This part holds the driven end of a wafer stage's ball screw, and its motor. Datum: bearing end x 0, motor toward +x, bed z 0, screw axis y 0, z 30. Neighbours: a bearing pair 26 × 16 from x 0, nipped by a plate with four M4 screws on a 26 square, thrust ±1,360 N; the screw's lock nut behind the pair, 14 across flats, at x 16 to 24; a coupling 25 × 30 at x 31 to 61, tightened from above; a NEMA 23 motor at x 72, holes on a 47.14 square, pilot 38.1; two M4 buffers on the x 0 face at y ±28, z 30. The bed has M6 threads at x 17 and 50, and 6 mm dowels, 4 proud, at x 33.5, all at y ±27. A carriage tunnel 80 wide and 50 high passes over x 0 to 62. Laboratory air; 60 a year.

Bearing and motor must share one axis, so I mill both seats in one block of 6061. At 60 a year a casting would still need all this machining.

The bearing bore is 15.4 deep for a 16 mm pair, so a pair of full width stands 0.6 proud and the plate squeezes it. Each bearing of a matched pair may be 0.25 under its nominal 8 mm, and the narrowest pair still stands 0.6 - 0.5 = 0.1 proud. In a bore 15.9 deep it would lie 0.5 - 0.1 = 0.4 below the face, loose. The plate bears on the pair and stays clear of the face, so its screws are tightened crosswise, in steps. The screw and its lock nut sit up to 0.6 toward the carriage, which the coupling allows for when its hubs are clamped.

Behind the bore a 21 mm hole leaves a shoulder of 185 mm². The plate's four M4 screws, tightened to 1 N m, press with about 1 / (0.2 × 0.004) = 1,250 N each. With the thrust, the shoulder sees (4 × 1,250 + 1,360) / 185 = 34 MPa, and 6061-T6 yields at about 276.

The coupling's bay is open at the top for the clamp screws. It is 38 wide and leaves 6.5 mm on each side of the coupling. The body is 70 wide and 47 high, so it passes under the tunnel with 3 mm to spare. Only the 10 mm motor flange rises to 60, and it starts at x 62, where the tunnel ends. The motor's pilot has 0.2 mm of play, which the coupling takes up. The M6 heads are sunk 12 mm, below the top.

CAD program (CadQuery, mm):

```python
"""Screw housing."""

import cadquery as cq


def about(size, middle=0):
    return middle - size / 2, middle + size / 2


def grid(us, vs):
    return [(u, v) for u in us for v in vs]


PITCH = {2.5: 0.45, 3: 0.5, 4: 0.7, 5: 0.8, 6: 1, 8: 1.25, 10: 1.5, 16: 2}
CLEAR = {2.5: 2.9, 3: 3.4, 4: 4.5, 5: 5.5, 6: 6.6, 8: 9, 10: 11}
COUNTERBORE = {3: 6.5, 4: 8, 5: 10, 6: 11, 8: 15, 10: 18}
LEAD_IN = 0.5
SLIP = 0.02
SCREW_Z = 30
HOUSING_L = 72
HOUSING_W = 70
HOUSING_H = 47
HOUSING_FLANGE_T = 10
HOUSING_SCREWS, HOUSING_SCREW_SUNK, HOUSING_DOWELS = grid((17, 50), (-27, 27)), 12, grid((33.5,), (-27, 27))
THRUST_D = 26
THRUST_W = 16
THRUST_SHOULDER_D = 21
THRUST_NIP = 0.6  # a pair of full width stands this proud, and one 0.5 narrower still 0.1, so that the retainer squeezes it
RETAINER_HOLES = grid(about(26, SCREW_Z), about(26))  # (z, y)
DATUM_PROUD = 4
BUFFER_HOLES = grid((SCREW_Z,), (-28, 28))  # (z, y)
MOTORS = {57: (47.14, 38.1, 1.6), 42: (31, 22, 2), 28: (23, 22, 2)}  # NEMA 23, 17, 11: hole square, pilot, its height
PIN_D = 6


def tap(places, size, depth):
    """A blind thread, with its core hole three pitches deeper."""
    return places.cboreHole(size - PITCH[size], size, depth, depth + 3 * PITCH[size])


def make_screw_housing():
    """Thrust bearings at x = 0, then the coupling's bay, then the motor's flange."""
    flange = HOUSING_L - HOUSING_FLANGE_T
    bay = THRUST_W + 6
    bearing_face = cq.Workplane("ZY")  # coordinates (z, y)
    motor_face = cq.Workplane("YZ", origin=(HOUSING_L, 0, 0))
    top = cq.Workplane("XY", origin=(0, 0, HOUSING_H))
    motor_ys = about(MOTORS[57][0])
    motor_low, motor_high = about(MOTORS[57][0], SCREW_Z)

    body = cq.Workplane("XY").box(HOUSING_L, HOUSING_W, HOUSING_H, centered=(False, True, False))
    body = body.union(
        cq.Workplane("XY", origin=(flange, 0, 0))
        .box(HOUSING_FLANGE_T, HOUSING_W, 2 * SCREW_Z, centered=(False, True, False))
    )
    body = body.cut(
        cq.Workplane("XY", origin=(bay, 0, 12))
        .box(flange - bay, 38, HOUSING_H - 12, centered=(False, True, False))
        .edges("|Z")
        .fillet(6.5)
    )

    # bores that fit, each with a lead-in at its mouth
    body = (
        body.copyWorkplane(bearing_face)
        .pushPoints([(SCREW_Z, 0)])
        .cboreHole(THRUST_SHOULDER_D, THRUST_D, THRUST_W - THRUST_NIP, THRUST_W + 10)
        .faces("<X")
        .edges("%CIRCLE")
        .chamfer(LEAD_IN)
    )
    body = (
        body.copyWorkplane(motor_face)
        .pushPoints([(0, SCREW_Z)])
        .cboreHole(30, MOTORS[57][1] + 0.2, 3, HOUSING_FLANGE_T + 4)  # the coupling takes up the play
        .faces(">X")
        .edges("%CIRCLE")
        .chamfer(LEAD_IN)
    )

    body = tap(body.copyWorkplane(bearing_face).pushPoints(RETAINER_HOLES), 4, 9)
    body = tap(body.copyWorkplane(bearing_face).pushPoints(BUFFER_HOLES), 4, 7)
    body = body.copyWorkplane(motor_face).pushPoints(grid(motor_ys, (motor_high,))).hole(4, HOUSING_FLANGE_T)
    body = tap(body.copyWorkplane(motor_face).pushPoints(grid(motor_ys, (motor_low,))), 4, 9)
    body = (
        body.copyWorkplane(top)
        .pushPoints(HOUSING_SCREWS)
        .cboreHole(CLEAR[6], COUNTERBORE[6], HOUSING_SCREW_SUNK, HOUSING_H)
    )
    return (
        body.copyWorkplane(cq.Workplane("XY"))
        .pushPoints(HOUSING_DOWELS)
        .circle((PIN_D + SLIP) / 2)
        .cutBlind(2 * DATUM_PROUD)
    )


result = make_screw_housing()
```
